Needed: the link that carries a lampshade and tilts in a friction joint, with the mains leads running through it. 4,000 a year.

Datum: centre of the joint.
- Housing: 12.2 mm spherical seat in a nose of 7.5 mm outside radius, with a 6.6 mm slot across it. Tilt is 65° each way along the slot, on floors shaped for an 8.5 mm stem.
- The link is fitted from behind, through a 12.2 mm bore and out through the slot.
- A coned ring presses on it from behind with 460 N, touching on an 8.6 mm circle; the ring's back is 6.4 mm behind the centre.
- Shade: its outer face sits 9.5 mm from the centre. Wall, clamp plate, washer and M8 × 1 nut stack up to 9 mm, tightened to 3 N m. The shade must not turn on the link.
- Leads: 4.2 mm sleeve, bent no tighter than 12 mm radius.
- Bending 2.4 N m.
- Greased joint, indoors.

Assembly decides the shape: whatever holds the shade must first pass through a 6.6 mm slot. So the 12 mm foot and the threaded shank share two flats 6.4 mm apart, cut from 4.2 mm out. The same flats guide the tilt in the slot and key the shade against turning.

The ball is 12.1 mm, cut off 5.3 mm behind its centre, and stays inside the coned ring. The foot's underside starts 7.7 mm out, 0.2 mm clear of the nose. The M8 × 1 shank is 10.5 mm long, which leaves 1.5 mm beyond the nut.

A 4.8 mm bore passes the sleeve. Inside the ball it opens into a round-bottomed groove of 12 mm centreline radius toward both tilt directions, so the leads find no edge at either stop. At the shank's tip the mains leads turn off inside the shade, and a sharp corner there can cut their sleeve. So the bore's mouth is rounded to 0.5 mm, which leaves 0.3 mm of rim at the flats. In its weaker direction, across the flats, the neck keeps about 36 mm³ of section modulus: 2.4 N m gives 67 MPa.

Brass C360 is turned in one set-up, which keeps ball and shank in line; flats and groove are milled, then black nickel is plated on.

CAD program (FreeCAD, mm):

```python
"""Ball stem. The flats run over foot and shank, so both pass out through the housing's slot."""

import math
import FreeCAD as App
import Part
from FreeCAD import Vector

TILT_STOP = 65
LEAD_BORE = 4.8
STEM_D = 8.5
STEM_L = 7.7
FLANGE_D, FLANGE_T, FLANGE_TAPER = 12, 1.8, 0.6  # the stem's foot, which the shade seats on
BALL_D, BALL_BACK, STEM_FLATS, FLATS_FROM = 12.1, 5.3, 6.4, 4.2
FLARE_R = 12  # the stem's bore flares out, so that the leads bend no tighter than this
STEM_THREAD = 8
SHANK_L = 10.5
STEM_TIP = STEM_L + FLANGE_T + SHANK_L
FLARE_L = FLARE_R * math.tan(math.radians(TILT_STOP / 2))
TIP_CHAMFER = 0.65
MOUTH_R = 0.5  # rounds the bore's mouth at the tip, where the leads turn off inside the shade


def lead_flare():
    """Half of the room that the leads sweep in the ball: a round-bottomed groove that runs into the bore without an edge."""
    half_space = Part.makeBox(4 * BALL_D, 4 * BALL_D, 4 * BALL_D, Vector(0, -2 * BALL_D, -2 * BALL_D))
    r = LEAD_BORE / 2
    start, end = Vector(0, -r, FLARE_L), Vector(0, r, FLARE_L)
    arc = Part.Arc(start, Vector(r, 0, FLARE_L), end).toShape()
    sides = Part.makePolygon([end, Vector(-BALL_D, r, FLARE_L), Vector(-BALL_D, -r, FLARE_L), start])
    section = Part.Face(Part.Wire([arc] + sides.Edges))
    return section.revolve(Vector(FLARE_R, 0, FLARE_L), Vector(0, -1, 0), 90).common(half_space)


# ball, stem, flange and shank in one turned profile
back_r = math.sqrt((BALL_D / 2) ** 2 - BALL_BACK**2)
neck_z = math.sqrt((BALL_D / 2) ** 2 - (STEM_D / 2) ** 2)
back = Vector(back_r, 0, -BALL_BACK)
neck = Vector(STEM_D / 2, 0, neck_z)
ball_arc = Part.Arc(back, Vector(BALL_D / 2, 0, 0), neck).toShape()
outline = Part.makePolygon([
    neck,
    Vector(STEM_D / 2, 0, STEM_L),
    Vector(FLANGE_D / 2, 0, STEM_L + FLANGE_TAPER),
    Vector(FLANGE_D / 2, 0, STEM_L + FLANGE_T),
    Vector(STEM_THREAD / 2, 0, STEM_L + FLANGE_T),
    Vector(STEM_THREAD / 2, 0, STEM_TIP - TIP_CHAMFER),
    Vector(STEM_THREAD / 2 - TIP_CHAMFER, 0, STEM_TIP),
    Vector(0, 0, STEM_TIP),
    Vector(0, 0, -BALL_BACK),
    back,
])
profile = Part.Face(Part.Wire([ball_arc] + outline.Edges))
stem = profile.revolve(Vector(0, 0, 0), Vector(0, 0, 1), 360)

flats = [
    Part.makeBox(BALL_D, BALL_D, STEM_TIP, Vector(-BALL_D / 2, y, FLATS_FROM))
    for y in (STEM_FLATS / 2, -STEM_FLATS / 2 - BALL_D)
]
bore = Part.makeCylinder(LEAD_BORE / 2, STEM_TIP, Vector(0, 0, FLARE_L))
flare = lead_flare()

body = stem.cut(flats[0]).cut(flats[1]).cut(bore).removeSplitter()
mouth = [  # the bore's mouth
    e
    for e in body.Edges
    if isinstance(e.Curve, Part.Circle)
    and abs(e.Curve.Radius - LEAD_BORE / 2) < 1e-4
    and abs(e.Curve.Center.z - STEM_TIP) < 1e-4
]
body = body.makeFillet(MOUTH_R, mouth)

result = body.cut(flare).cut(flare.rotated(Vector(0, 0, 0), Vector(0, 0, 1), 180)).removeSplitter()
Part.show(result)
```
